A probe positioner turns on an upright spigot and is locked by a hand screw in its foot. This part carries the screw's push to the spigot, and must also pull the foot down onto its seat.

- Datum: the spigot axis. The pad works along a horizontal radius.
- Guide in the foot: 4.5 mm reamed, from radius 9 to 11.5 mm; beyond that, the M5 × 0.5 thread of the lock, whose core is also 4.5 mm.
- Lock screw: flat tip of 1.5 mm, which can come in as far as radius 11 mm.
- Spigot: 17.93 mm across, with a 90° V groove. The groove's root is a flat 1.6 mm wide at radius 7 mm, centred 0.3 mm below the pad's axis.
- Push: 540 N by hand, twice that with a key.
- The spigot is stainless and must not be scored.
- 150 a year.

The pad has to turn a radial push into a downward pull, so its working end is a 45° cone that matches the groove's flank. Because the groove lies 0.3 mm low, only the upper flank is touched. At a friction of 0.15 on the flank alone, 540 N would give 540 × 0.85 / 1.15 = 400 N downward. The pad hands this pull to the foot through its guide and rubs there too, which leaves 400 / (1 + 0.15 × 0.85 / 1.15) = 360 N.

The cone ends in a 2 mm flat. Seated, this lies at radius 7.5 mm, 0.5 mm clear of the root, so the cone bears and not the tip.

The body is 4.46 mm across, 0.04 mm under its guide, and slides without turning with the screw. At 4.5 mm long it reaches from the groove through the whole guide to radius 12 mm, where the lock's tip meets its flat back. A 0.2 mm chamfer eases that end.

It is turned from phosphor bronze bar, which is softer than the stainless spigot, so the cheap piece wears.

CAD program (CadQuery, mm):

```python
"""Swivel pad, drawn upright: its working end lies at z = 0, which is radius 7.5 mm when seated, and z runs outward from the spigot."""

import cadquery as cq

PLAY = 0.04  # in running fits, taken off the shaft
PITCH = {1.6: 0.35, 2: 0.4, 2.5: 0.45, 3: 0.5, 4: 0.7, 5: 0.5, 6: 1, 8: 1}  # ISO metric coarse, but M5 and M8 are fine
LOCK_D = 5
GUIDE_D = LOCK_D - PITCH[LOCK_D]
PAD_L = 4.5
PAD_TIP = 2
PAD_EDGE = 0.2

PAD_D = GUIDE_D - PLAY
PAD_CONE = (PAD_D - PAD_TIP) / 2

pin = (
    cq.Workplane("XY")
    .circle(PAD_D / 2)
    .extrude(PAD_L)
    .faces("<Z")
    .edges()
    .chamfer(PAD_CONE)
    .faces(">Z")
    .edges()
    .chamfer(PAD_EDGE)
)

result = pin
```
